Two cores in each roughness pickup guide the field of the sensing coils, so 2,400 are needed a year. Each sits in a round hole, 4.5 mm wide and 3.2 mm deep, in the underside of a stainless steel frame. It carries a coil of 2.05 mm bore, 4.2 mm outside and 2.1 mm long, fed at 13 kHz. Below, a ferrite disc of 4 mm on the stylus arm hangs 0.15 mm from the frame's face; the core must end level with that face, as it is also the arm's end stop.

At 13 kHz solid iron would lose the signal in eddy currents, so the core is manganese-zinc ferrite, pressed, fired and then ground on its faces.

The coil nearly fills the hole, which leaves no room for a ring of ferrite around it as in a pot core. I use a pole with a flange. The pole is 2 mm thick and 2.2 mm long, and the coil slides over it with 0.1 mm to spare in length. The flange is 4.4 mm wide, which leaves 0.05 mm a side for adhesive.

The flange is 1 mm thick. Around the pole's rim that makes π x 2 x 1 = 6.3 mm² for the flux, twice the pole's 3.1 mm². Together they are 3.2 mm high, so with the flange on the hole's floor the pole's face is level with the frame and the gap is right. The shape has no undercuts and presses in one direction.

The part in build123d (millimetres):

```python
"""Coil core."""

from build123d import *

BOND = 0.05  # play of bonded seats
COIL_SEAT = 4.5
POLE_D = 2
POLE_L = 2.2
YOKE_T = 1
YOKE_D = COIL_SEAT - 2 * BOND
UP = (Align.CENTER, Align.CENTER, Align.MIN)


def turned(*steps):
    """Diameters and their lengths, in a row along z."""
    z = 0
    with BuildPart() as piece:
        for d, length in steps:
            with Locations((0, 0, z)):
                Cylinder(d / 2, length, align=UP)
            z += length
    return piece.part


result = turned((POLE_D, POLE_L), (YOKE_D, YOKE_T))
```
